A linear motor has upright iron teeth that lead flux from magnets above to magnets below. This part is the repeated element from which each tooth is built up.

- A finished tooth is 4 mm thick along the direction of travel; half teeth at module ends are 2 mm.
- Two plates, each 1.5 mm thick, hold the tooth. Their inner faces are 19.1 mm apart, and their slots measure 16.2 x 4.2 mm.
- The tooth's ends finish flush with the plates' outer faces. It must not slip through either slot.
- A coil former with a bore of 17.6 x 4.2 mm slides over the tooth between the plates.
- Magnets pass at up to 4 m/s with a 20 mm magnetic period.
- The tooth is finally potted in epoxy.
- 381,600 pieces a year.

At 4 m/s and a 20 mm period the flux alternates at 200 Hz. A solid iron tooth would carry eddy currents across its full 4 mm, so I build it from 0.5 mm sheets of M400-50A, eight to a tooth. The number needed pays for a stamping die, and a phosphate coat insulates the sheets from each other.

The profile is one flat outline. Its ends are 16 mm wide and 22.1 mm apart, which fills the slots with 0.1 mm of play at each side and comes flush with both plates. Between the plates it widens to 17.4 mm. That leaves shoulders of 0.7 mm at each side, which stand on the plates and fix the height without a fastener. The wide part still passes the 17.6 mm bore.

All corners are R0.2. At the roots of the shoulders that is more than the 0.1 mm of play: with plain roots a centred tooth would ride on the slots' edges, 0.03 mm off each plate, and up to 0.2 mm off at one side if it sat off centre. So I undercut the flanks there by 0.3 mm, running out over a height of 0.8 mm. The rounding now ends inside the 16 mm width, and the shoulders seat wherever the tooth sits in its play. The undercuts narrow the iron to 15.6 mm at the roots, a loss of 3%. The outline is the same upside down, so a sheet cannot be stacked the wrong way up.

The part in CadQuery (millimetres):

```python
"""Tooth. One lamination, drawn lying flat: y is the tooth's height, z the direction of travel. Eight are bonded into a tooth; three and an end tooth make the half tooth at a joint."""

import cadquery as cq

COIL_Z = 22.1 / 2
PLATE_T = 1.5
CORE_Z = COIL_Z - PLATE_T
TOOTH_L = 16
SHOULDER_L, LAMINATION, TOOTH_R = 17.4, 0.5, 0.2  # a tooth stands on its shoulders between the plates
UNDERCUT, UNDERCUT_H = 0.3, 0.8  # in the flanks, so that the shoulders' rounded roots clear the slots' edges


def mirrored(points):
    return [(a, -b) for a, b in reversed(points)]


def tooth_corners():
    """A lamination about the middle of its tooth."""
    inner, outer = -SHOULDER_L / 2, SHOULDER_L / 2
    flank = [(TOOTH_L / 2 - UNDERCUT, CORE_Z), (TOOTH_L / 2, CORE_Z + UNDERCUT_H), (TOOTH_L / 2, COIL_Z)]
    upper = [(outer, CORE_Z), *flank, *((-u, z) for u, z in reversed(flank)), (inner, CORE_Z)]
    return upper + mirrored(upper)


tooth = (
    cq.Workplane("XY")
    .polyline(tooth_corners())
    .close()
    .extrude(LAMINATION)
    .edges("|Z")
    .fillet(TOOTH_R)
)

result = tooth
```
